Guests will look closely at this one: the open left hand under a robot's tray. It should seem to carry the tray, palm up with the thumb outward, but steel takes the load.

Take the forearm's level axis as height zero and measure forward from the elbow's vertical axis. A 25 mm steel tube runs along the forearm axis to 366 mm. On top of it is welded a plate 30 mm wide and 8 mm thick, from 234 to 378 mm, with its underside at 12.5 mm. Its top must stay free for the tray's mounts. The tray's underside is at 40.5 mm and must not be touched. The sleeve ends at 215 mm, 52 mm outside and 47 mm inside.

The hand is fitted from below, onto the finished steel. The sleeve follows, in two halves that close round the cuff from the sides. It sees food splashes and wiping. We need 150 a year.

A hand with separate curled fingers has undercuts everywhere, and 150 a year would not pay for a mould. I print it in PETG, which stands splashes and wiping, then fill, sand and paint it.

Since it goes on from below, the tube's bed is a trough 25.2 mm wide, open at the top and round at the bottom. A wider pocket, 36 mm across, clears the plate and its welds. The hand is bonded to the tube and carries only itself.

A round cuff, 45.6 mm in diameter and 16 mm long, enters the sleeve with 0.7 mm of play all round and hides the joint at the sides and below. From there the palm widens from 52 to 88 mm. Four fingers of different lengths bend upward at their ends and stop about 9 mm below the tray, close enough to look like a grip without touching. The thumb lies on the outer side, as on a left hand held palm up.

On top the trough cuts through cuff and wrist, and by itself would leave a mouth 25 mm wide and 11 mm high over the tube, through which splashes reach the inside of the sleeve. So a printed saddle 25 mm wide fills the trough above the tube from 199 to 233 mm, flush with cuff and wrist. It is bonded in from above, before the sleeve closes. Its feet straddle the tube and end 5 mm above the tube's axis, where they are still 0.9 mm thick; glue fills the gaps below them, 1.1 mm at their widest. It is printed by itself, since a hand closed over the tube could not go on from below. The program below shapes both pieces, and its result is the hand alone.

The part in build123d (millimetres):

```python
"""Left hand. The saddle that closes its bed over the steel tube is shaped here too, but is a piece of its own.

x runs forward from the elbow's vertical axis, y outward to the thumb, and z up from the floor: the forearm's axis is at z = 862.5.
"""

from build123d import *

BOND = 0.1
ARM_WALL = 2.5
WRIST_R = 26
FOREARM_Z = 862.5
WRIST = 215
PALM = [(WRIST + BOND, WRIST_R, WRIST_R, FOREARM_Z), (242, 29, 26, 862), (280, 39, 28, 861), (328, 44, 29, 862), (366, 43, 26, 863), (396, 33, 14, 866)]  # along, half width, half height, centre
PALM_TOP, CUFF = 876, 16
FINGER_R, FINGERS = 10, [(-28, 402, 866), (-9.5, 414, 857), (9.5, 420, 858), (28, 412, 867)]  # across, tip, knuckle height
FINGER_TIP_Z = 890
TUBE_D = 25
CORE_END = 366
HAND_PLATE = (234, 378, 30, 8)  # from, to, width, thickness
HAND_PLATE_Z = FOREARM_Z + TUBE_D / 2
SADDLE_FOOT = 5  # above the tube's axis; further down the saddle's feet would be too thin to print


def zone(x0, x1, y0, y1, z0, z1):
    """A box between those planes."""
    return Solid.make_box(abs(x1 - x0), abs(y1 - y0), abs(z1 - z0), Plane((min(x0, x1), min(y0, y1), min(z0, z1))))


def rod(start, way, d, length):
    """A round bar or hole from a point along a direction."""
    return Solid.make_cylinder(d / 2, length, Plane(start, z_dir=way))


def capsule(start, end, r):
    """A round bar with rounded ends."""
    way = Vector(end) - Vector(start)
    bar = rod(start, way, 2 * r, way.length)
    return bar.fillet(0.85 * r, bar.edges().filter_by(GeomType.CIRCLE))


side = 1

start, end, width, _ = HAND_PLATE
with BuildPart() as part:
    loft([Plane((s, 0, z), x_dir=(0, -1, 0), z_dir=(1, 0, 0)) * Face(Wire.make_ellipse(wide, high)) for s, wide, high, z in PALM])
    add(zone(start - 1, 500, -100, 100, PALM_TOP, 1000), mode=Mode.SUBTRACT)
    for across, tip, knuckle in FINGERS:
        add(capsule((345, across, knuckle - 3), (tip - 10, across, knuckle + 6), FINGER_R))
        add(capsule((tip - 25, across, knuckle - 1), (tip + 8, across * 1.1, FINGER_TIP_Z), FINGER_R - 1))
    add(capsule((262, 14, 858), (318, 55, 868), FINGER_R + 2))
    add(capsule((304, 49, 864), (352, 52, FINGER_TIP_Z - 6), FINGER_R))
    add(rod((WRIST - CUFF, 0, FOREARM_Z), (1, 0, 0), 2 * (WRIST_R - ARM_WALL - 0.7), CUFF + 1))
    add(zone(start - 1, end + 2, -width / 2 - 3, width / 2 + 3, HAND_PLATE_Z - 4, 1000), mode=Mode.SUBTRACT)
    over_tube = zone(WRIST - CUFF - 1, start - 1, -TUBE_D / 2, TUBE_D / 2, FOREARM_Z + SADDLE_FOOT, 1000) - rod((WRIST - CUFF - 1, 0, FOREARM_Z), (1, 0, 0), TUBE_D + 2 * BOND, start - WRIST + CUFF + 1)
    saddle = part.part & over_tube  # printed by itself; taken before the bed is cut, so that it is flush with cuff and wrist
    with BuildSketch(Plane.YZ.offset(WRIST - CUFF - 1)):  # the steel tube's bed
        with Locations((0, FOREARM_Z + 25)):
            SlotCenterToCenter(50, TUBE_D + 2 * BOND, rotation=90)
    extrude(amount=CORE_END - WRIST + CUFF + 3, mode=Mode.SUBTRACT)
    if side < 0:
        mirror(part.part, Plane.XZ, mode=Mode.REPLACE)

result = part.part
```
